Needed: the part that bolts an axle tube to a gearbox on a small electric cart, 200 a year. Measure from the tube's axis.

- The steel tube ends in a 52.96 mm spigot 9 mm long, of which 3 mm enters the gearbox. Behind it the tube is 54 mm across. The part is welded to it.
- The gearbox has a flat face with four M6 threads on a 52 mm square.
- A 4 mm dowel stands 6 mm out of that face at (−30, 14), in line with the square's sides. It must set the tube's angle, because a suspension pivot is welded to the tube.
- The joint carries 78 Nm of bending and up to 115 Nm of twist.
- Cap screws with 10 mm heads must be reachable with a key.
- Road spray.

Everything here is flat, so it is a laser-cut plate, in S235 because it is welded to a steel tube. Against road spray it is painted after welding. The face that meets the gearbox, the spigot's end, the seats of the screw heads and the dowel's hole stay bare, because paint would jam the fits and creep under the screws. The spigot leaves 6 mm between gearbox face and shoulder, and that is the thickness.

The 53.2 mm hole slips over the spigot, while the tube's 54 mm shoulder still stops against the plate. A 70 mm square with 7 mm corners leaves 5.7 mm of steel outside each 6.6 mm screw hole and nearly 7 mm inside it. The screw heads stay almost 5 mm clear of the tube, which leaves room for the weld.

Bending of 78 Nm over 52 mm puts 750 N on each of two screws, which is light for M6. Twist asks more, and friction between plate and gearbox must hold it: 115 Nm at the screws' 36.8 mm radius is 3.1 kN. Four screws of class 8.8, tightened to 10 Nm, clamp with some 36 kN, which at a friction of 0.15 holds 5.4 kN. The 6.6 mm holes have play, so they can't set the angle. The dowel's hole does that. The laser must leave it out, though it is drawn, because a reamer would follow a hole cut before welding. It is drilled and reamed to 4.02 mm only after welding, in a jig that centres on the spigot and takes its angle from the pivot, when the pivot's place is final.

CAD program (build123d, mm):

```python
"""Tube flange."""

import math
from functools import cache
from build123d import *

CUT = Mode.SUBTRACT
SIDES = (1, -1)  # the two directions along an axis
TUBE_FLANGE = 70
TUBE_HOLES = 52
FLANGE_T = 6
TUBE_SPIGOT = 53
PRESS = 0.02
FLANGE_DOWEL = (-30, 14)


def outline(corners, inset=0):
    """A closed wire through corners (u, v) or (u, v, radius). Inset moves a convex outline inward."""
    points, ends, edges = [Vector(c[0], c[1]) for c in corners], [], []
    for k, corner in enumerate(corners):
        a, b = (points[k - 1] - points[k]).normalized(), (points[(k + 1) % len(points)] - points[k]).normalized()
        half, middle = math.radians(a.get_angle(b)) / 2, (a + b).normalized()
        p, r = points[k] + middle * (inset / math.sin(half)), corner[2] - inset if corner[2:] and corner[2] else 0
        ends.append((p + a * (r / math.tan(half)), p + middle * (r / math.sin(half) - r), p + b * (r / math.tan(half)), r))
    for (start, middle, end, r), following in zip(ends, ends[1:] + ends[:1]):
        if r:
            edges.append(Edge.make_three_point_arc(start, middle, end))
        if (following[0] - end).length > 1e-6:
            edges.append(Edge.make_line(end, following[0]))
    return Wire(edges)


def box(u0, u1, v0, v1, r=0):
    return [(u0, v0, r), (u1, v0, r), (u1, v1, r), (u0, v1, r)]


def centred(w, h, r=0, u=0, v=0):
    return box(u - w / 2, u + w / 2, v - h / 2, v + h / 2, r)


def prism(corners, start, end, plane=Plane.XY, mode=Mode.ADD, inset=0):
    """Extrudes an outline on a plane between two heights above it."""
    extrude(plane.offset(start) * Face(outline(corners, inset)), end - start, dir=plane.z_dir, mode=mode)


def rounds(d, spots, start, end, plane=Plane.XY, mode=Mode.ADD):
    """Extrudes circles at spots (u, v) of a plane between two heights above it."""
    extrude([Face(Wire.make_circle(d / 2, Plane(plane.from_local_coords((u, v, start)), plane.x_dir, plane.z_dir))) for u, v in spots], end - start, dir=plane.z_dir, mode=mode)


def holes(d, spots, start, end, plane=Plane.XY):
    rounds(d, spots, start, end, plane, CUT)


def grid(w, h, u=0, v=0):
    return [(u + i * w / 2, v + j * h / 2) for i in SIDES for j in SIDES]


ORIGIN = [(0, 0)]


@cache
def make_tube_flange():
    with BuildPart() as flange:
        prism(centred(TUBE_FLANGE, TUBE_FLANGE, 7), 0, FLANGE_T)
        holes(TUBE_SPIGOT + 0.2, ORIGIN, 0, FLANGE_T)
        holes(6.6, grid(TUBE_HOLES, TUBE_HOLES), 0, FLANGE_T)
        holes(4 + PRESS, [FLANGE_DOWEL], 0, FLANGE_T)  # clocks the pivot's eye
    return flange.part


result = make_tube_flange()
```
